Exhaust from a hand-held air motor leaves through a window in the side of its housing. Your part covers that window, keeps the silencer in and turns the air away from the hand behind it.

Datum: the centre of the flat pad round the window, 37 x 13 mm, long side across the tool. The window is 16 x 8 mm. A knitted-wire silencer, 19.5 x 9.5 x 3 mm, lies in a recess flush with the pad. Two M4 screws at ±14.3 mm along the pad have washers 7.6 mm across. The hand is beyond one long edge, the tool's head beyond the other; send the air toward the head.

The motor's inlet is a 4 mm hole, and the outlet must be several times that area so as not to choke it. Oily air, grit and knocks. 20,000 a year.

A flat cover would hold the silencer but block the air, so the cover needs a hood that is open on one side. I stamp it in one piece from 0.8 mm DC01 steel, tumble it and blacken it.

The plate follows the pad, 37 x 13 mm with 3 mm corners. Its opening is 20 x 8 mm: narrower than the 9.5 mm silencer, so the two long edges keep the silencer in its recess.

The louvre rises 4 mm and slopes down toward the hand, so air can leave only toward the head. Its mouth is about 18 mm wide at the plate and 12 mm at the top, 3.2 mm high: some 49 mm², nearly four times the 12.6 mm² inlet. Sloping ends let the sheet be drawn up without a sharp vertical corner.

The louvre's ends stop 10 mm from the centre, which leaves 0.5 mm to the washers. The 4.5 mm holes allow for scatter in the tapped ones.

CAD program (FreeCAD, mm):

```python
"""Deflector."""

import FreeCAD as App
import Part
from FreeCAD import Vector

PAD_SCREW_X = 14.3
DEFLECTOR = (37, 13, 0.8)
LOUVRE = (20, 8, 4)
DEFLECTOR_HOLE = 4.5

(length, width, t), (l, w, h) = DEFLECTOR, LOUVRE


def prism(points, direction):
    """The closed polygon through points, extruded along direction."""
    return Part.Face(Part.makePolygon(points + points[:1])).extrude(direction)


def louvre(z):
    """The louvre's wedge with sloping ends, standing on height z."""
    wedge = prism(
        [
            Vector(-l / 2, -w / 2, z),
            Vector(-l / 2, w / 2, z),
            Vector(-l / 2, -w / 2, z + h),
        ],
        Vector(l, 0, 0),
    )
    ends = prism(
        [
            Vector(-l / 2, -w, z),
            Vector(l / 2, -w, z),
            Vector(l / 2 - h, -w, z + h),
            Vector(h - l / 2, -w, z + h),
        ],
        Vector(0, 2 * w, 0),
    )
    return wedge.common(ends)


deflector = Part.makeBox(length, width, t, Vector(-length / 2, -width / 2, 0))
corners = [e for e in deflector.Edges if e.BoundBox.ZLength > t / 2]
deflector = deflector.makeFillet(3, corners)
holes = [
    Part.makeCylinder(DEFLECTOR_HOLE / 2, t, Vector(x, 0, 0))
    for x in (-PAD_SCREW_X, PAD_SCREW_X)
]
deflector = deflector.cut(holes)
deflector = deflector.fuse(louvre(t)).cut(louvre(0))  # the louvre opens toward the head

result = deflector.removeSplitter()
Part.show(result)
```
